Each upper corner of a controller has a key on the shell's rounded edge, where the forefinger finds it. Draw the right-hand one; the left corner is its mirror image, and a single piece for both would save a tool.

Origin at the switch's centre, z = 0 on the controller's flat face, x toward the outer edge. The shell's surface falls away: z = 0 at x = -2.3, -2 at 0.9 and -5 at 4.4. The key slides in a well through the shell, 6.7 x 10.7 mm with R1.15 at its foot, long side along y; its walls open upward at 0.7° a side. The foot is at z = -7.9, and the key comes in from there. The switch's button, 3.5 mm across, stands at z = -10.5 and moves 0.25 mm at 1.6 N.

The key must follow the shell's edge, stay captive and not jam when pressed off centre. Yearly quantity: 100,000.

A long guide answers the jamming: the key is 6.4 x 10.4 mm at its foot and slides in a well up to 8 mm deep. Both are drafted, so the play is 0.15 mm a side at the foot and up to 0.35 mm at the top; the key can tilt only slightly.

The top is one plane at 30°, from about z = 0.3 on the inner side to -3.3 on the outer. It follows the curve of the shell, from 0.2 mm below it to 0.6 mm above. Both ends in y are alike, so the same piece, turned half round, fits the left corner.

A flange 1 mm thick reaches 1 mm beyond the key at each end in y and keeps it from coming out through the top. It sits 0.35 mm below the well, so the key rests on the button. A round post, 2.5 mm thick at the roof and 2.3 mm at its tip, goes down to z = -10.5.

It is moulded in ABS, hollow from below, with 1 mm walls and a sloping roof 1.4 mm high, and draws without slides.

The part in CadQuery (millimetres):

```python
"""Corner key. Its top follows the shell's rounded edge."""

import math
import cadquery as cq

DRAFT = 0.7
CORNER_KEY_SIZE = (6.4, 10.4)
CORNER_KEY_WELL = -7.9
RC_BOARD_Z = -17.1
RC_BOARD_T = 1.6
SWITCH_H = 5
KEY_PLAY = 0.35


def tan(degrees):
    return math.tan(math.radians(degrees))


def rect(w, h, r):
    return cq.Sketch().rect(w, h).vertices().fillet(r).reset()


def taper(w, h, r, z0, z1, draft=DRAFT):
    """The outline at z0, drawn to z1 with draft."""
    d = abs(z1 - z0) * tan(draft)
    top = rect(w - 2 * d, h - 2 * d, max(r - d, 0.3))
    return (
        cq.Workplane("XY", origin=(0, 0, z0))
        .placeSketch(rect(w, h, r), top.moved(cq.Location(cq.Vector(0, 0, z1 - z0))))
        .loft(ruled=True)
    )


def post(d, z0, z1, draft=DRAFT):
    """A round post of diameter d at z0 that narrows toward z1."""
    return (
        cq.Workplane("XZ")
        .polyline([(0, z0), (d / 2, z0), (d / 2 - abs(z1 - z0) * tan(draft), z1), (0, z1)])
        .close()
        .revolve(360, (0, 0), (0, 1))
    )


def switch_top():
    return RC_BOARD_Z + RC_BOARD_T + SWITCH_H


def slope(drop):
    return (
        cq.Workplane("XZ")
        .polyline([(-5, 1.4 - drop), (5, -4.4 - drop), (5, 6), (-5, 6)])
        .close()
        .extrude(9, both=True)
    )


(w, h), flange = CORNER_KEY_SIZE, CORNER_KEY_WELL - KEY_PLAY

key = taper(w, h, 1, flange, 1).cut(slope(0))
key = key.union(
    cq.Workplane("XY", origin=(0, 0, flange - 1)).placeSketch(rect(w, h + 2, 1)).extrude(1)
)
key = key.cut(taper(w - 2, h - 2, 0.4, flange - 1.1, 1).cut(slope(1.4)))
key = key.union(post(2.6, 0, switch_top()).cut(slope(0.7)))

result = key
```
